This is the body and heat sink of a resin-filled charging module on an all-terrain vehicle; 30,000 are needed a year. Its open side bolts to a flat frame with two M6 bolts 72 mm apart, give or take 4 mm, under 18 mm washers, and air streams past the other side.

Measured from the mounting face and the centre, a board of 43 x 48 x 1.6 mm has its underside 14.1 mm deep and is held by M3 x 8 screws at (0, -9) and (-2, 9) mm. Under it six power parts, 4.6 mm thick, cover 42 x 46.2 mm, with gaps 7.8 mm wide at the screws. They sit in 0.3 mm of adhesive and give off up to 37 W. A lead grommet needs an opening 33.4 mm wide and 11 mm deep in the -y wall. Room: 105 x 70 x 36 mm.

37 W into moving air, a deep pocket and 30,000 a year point to pressure die casting in A380, with everything drawn along one axis.

The pocket floor lies 19 mm deep, which is board depth plus part plus adhesive, and is 4 mm thick to spread the heat. Two posts 4.9 mm high carry the board. Their tapped holes go 9 mm deep, 0.1 mm more than post and floor together, so a stud under each keeps the hole closed.

Four fins run the full 91 mm, 20.5 mm deep at the ends and 9 mm under the pocket, thinning from 2.6 to 1.5 mm with 1.5 degrees of draft. Two short fins stand under the floor.

Two lugs carry cored slots, 15.8 x 8.4 mm at the mounting face and 14.9 x 7.5 mm at the far end, so the bolts can spread or close by 4 mm. Ribs stiffen the ends, and their four bosses give the ejector pins a landing. The pocket's walls are 1.4 to 1.6 mm at the rim and thicken downward with the draft.

CAD program (build123d, mm):

```python
"""Housing. Heights count up from the fin tips at z = 0; the mounting face lies on top, at z = 32."""

from math import radians, tan
from build123d import *

LENGTH, WIDTH, HEIGHT = 91, 58, 32
PARTING_Z, DECK_Z, HUMP_Z = 20.5, 23, 9
FLOOR_Z = 13
DRAFT, CORE_DRAFT, ROOT_R, TIP_R = 1.5, 2.2, 0.8, 0.5
FIN_Y, FIN_ROOT, FIN_CORNER, FIN_FILLET = 17, 2.6, 5, 0.6
RIB_T, RIB_CORNER = 1.5, 3
POCKET_L, POCKET_W, HUMP_L = 45, 54.2, 47.8
LUG_W, SLOT_PITCH, SLOT_L, SLOT_W = 12.4, 72, 15.8, 8.4  # slots for M6 frame bolts with ISO 7093 washers
BOSS_PITCH, BOSS_D, BOSS_CHAMFER = 61, 7.6, 0.4
SHORT_FIN_L, SHORT_FIN_ROOT, SHORT_FIN_PITCH, SHORT_FIN_Z = 37, 1.9, 11.4, 1
STUDS, STUD_Z = {(0, -9): 6.4, (0, 0): 6.4, (-2, 9): 7.6}, 2  # places and diameters
SCREWS = list(STUDS)[::2]
SCREW_D = 3
POST_D = 6
POST_DRAFT = 3
TAP_DRILL = 2.5
DRILL_DEPTH = 9
TAP_DEPTH = 7.5
NOTCH_W = 33.4
NOTCH_Z = 21
GROMMET_R = 2
PAD_T = 0.3
CASE_T = 4.6
CASE_Z = FLOOR_Z + PAD_T
BOARD_Z = CASE_Z + CASE_T
UPRIGHT = (Align.CENTER, Align.MIN)


def up(z):
    return Plane.XY.offset(z)


def extrude_down(amount, taper, mode=Mode.ADD):
    """Extrudes the pending sketch downward with draft, keeping true planes and cones."""
    upward = extrude(amount=amount, taper=taper, mode=Mode.PRIVATE)
    mirror(upward, about=up(upward.vertices().sort_by(Axis.Z)[0].Z), mode=mode)


def lean(depth, angle):
    return depth * tan(radians(angle))


def level(edges, z):
    """The edges that lie flat at height z."""
    return ShapeList(e for e in edges if all(abs((e @ u).Z - z) < 0.001 for u in (0, 0.5, 1)))


def make_recess(size, floor_z):
    """A drafted room with rounded corners, as the die's steel leaves it."""
    with BuildPart() as recess:
        with BuildSketch(up(HEIGHT)):
            Rectangle(*size)
        extrude_down(amount=HEIGHT - floor_z, taper=CORE_DRAFT)
        fillet(recess.edges() - level(recess.edges(), HEIGHT), ROOT_R)
    return recess.part


def make_pocket():
    """Two posts on its floor carry the board at the height at which it presses the power parts into their adhesive"""
    recess, height = make_recess((POCKET_L, POCKET_W), FLOOR_Z), BOARD_Z - FLOOR_Z
    with BuildPart() as pocket:
        add(recess)
        with Locations(up(FLOOR_Z)), Locations(SCREWS):
            Cone(POST_D / 2 + lean(height, POST_DRAFT), POST_D / 2, height, align=(Align.CENTER, *UPRIGHT), mode=Mode.SUBTRACT)
        fillet(pocket.faces().sort_by(Axis.Z)[0].inner_wires().edges(), TIP_R)
    return pocket.part


def make_notch(y, depth, oversize=0):
    """The wall's opening for the grommet, outward from y."""
    with BuildPart() as notch:
        with BuildSketch(Plane.XZ.offset(-y)) as outline:
            with Locations((0, HEIGHT)):
                Trapezoid(NOTCH_W + 2 * oversize, HEIGHT - NOTCH_Z + oversize, 90 - CORE_DRAFT, rotation=180, align=UPRIGHT)
            fillet(outline.vertices().group_by(Axis.Y)[0], GROMMET_R)
        extrude(amount=depth)
    return notch.part


def make_boss(d, height):
    with BuildPart() as boss:
        Cone(d / 2, d / 2 - lean(height, CORE_DRAFT), height, align=(Align.CENTER, Align.CENTER, Align.MIN))
        chamfer(level(boss.edges(), height), BOSS_CHAMFER)
    return boss.part


def make_fin(length, root, root_z, tip_z, corner):
    with BuildPart() as fin:
        with BuildSketch(up(root_z)):
            Rectangle(length, root)
        extrude_down(amount=root_z - tip_z, taper=DRAFT)
        fillet(level(fin.edges(), tip_z).filter_by(Axis.Y), corner)
        fillet([e for side in fin.faces().sort_by(SortBy.AREA)[-2:] for e in side.edges() - level(side.edges(), root_z)], TIP_R)
    return fin.part


def make_casting():
    long_fin = make_fin(LENGTH, FIN_ROOT, PARTING_Z, 0, FIN_CORNER)
    short_fin = make_fin(SHORT_FIN_L, SHORT_FIN_ROOT, HUMP_Z, SHORT_FIN_Z, RIB_CORNER)
    spans = [(LUG_W / 2, FIN_Y - RIB_T / 2), (FIN_Y + RIB_T / 2, POCKET_W / 2)]
    bays = [(a + b, make_recess((LENGTH - HUMP_L, b - a), DECK_Z)) for a, b in spans]
    boss, studs = make_boss(BOSS_D, HEIGHT - DECK_Z), {at: make_boss(d, HUMP_Z - STUD_Z) for at, d in STUDS.items()}
    pocket, notch = make_pocket(), make_notch(0, WIDTH)
    with BuildPart() as housing:
        # Mounting side: the bays leave walls, ribs and lugs standing on the deck
        with BuildSketch(up(PARTING_Z)):
            Rectangle(LENGTH, WIDTH)
        extrude(amount=HEIGHT - PARTING_Z, taper=DRAFT)
        for pitch, bay in bays:
            with GridLocations(LENGTH, pitch, 2, 2):
                add(bay, mode=Mode.SUBTRACT)
        ends = level(housing.edges(), HEIGHT).filter_by(Axis.Y)
        fillet(ends.filter_by(lambda e: e.length < 2 * RIB_T), RIB_CORNER)
        with Locations((0, 0, DECK_Z)), GridLocations(BOSS_PITCH, 2 * FIN_Y, 2, 2):
            add(boss)
        # Air side: the pocket's hump with its studs, and the fins
        with BuildSketch(up(PARTING_Z)):
            Rectangle(HUMP_L + 2 * lean(PARTING_Z - HUMP_Z, DRAFT), WIDTH - FIN_ROOT)
        extrude_down(amount=PARTING_Z - HUMP_Z, taper=DRAFT)
        fillet(level(housing.edges(), HUMP_Z).filter_by(Axis.Y), ROOT_R)
        for pitch in (2 * FIN_Y, WIDTH - FIN_ROOT):
            with GridLocations(0, pitch, 1, 2):
                add(long_fin)
        channels = housing.faces().filter_by(lambda f: f.center().Z < PARTING_Z + 0.1 and f.bounding_box().size.Y > 2 * FIN_ROOT)
        hump_foot = level(channels.edges(), PARTING_Z).filter_by(Axis.Y).filter_by_position(Axis.X, -SLOT_PITCH / 2, SLOT_PITCH / 2)
        fillet(channels.edges().filter_by(Axis.Y, reverse=True) + hump_foot, FIN_FILLET)
        for at, stud in studs.items():
            with Locations((*at, HUMP_Z)):
                add(stud, rotation=(180, 0, 0))
        with GridLocations(0, SHORT_FIN_PITCH, 1, 2):
            add(short_fin)
        crown = housing.faces().filter_by_position(Axis.Z, HUMP_Z - 0.1, HUMP_Z + 0.1).sort_by(SortBy.AREA)[-1]
        fillet(crown.inner_wires().edges(), FIN_FILLET)
        # Pocket, bolt slots and the grommet's notch
        add(pocket, mode=Mode.SUBTRACT)
        with BuildSketch(up(HEIGHT)):
            with GridLocations(SLOT_PITCH, 0, 2, 1):
                SlotOverall(SLOT_L, SLOT_W)
        extrude_down(amount=HEIGHT - PARTING_Z, taper=CORE_DRAFT, mode=Mode.SUBTRACT)
        add(notch, mode=Mode.SUBTRACT)
    return housing.part


casting = make_casting()
with BuildPart() as housing:
    add(casting)
    with Locations(up(BOARD_Z)), Locations(SCREWS):
        CounterBoreHole(TAP_DRILL / 2, SCREW_D / 2, TAP_DEPTH, DRILL_DEPTH)

result = housing.part
```
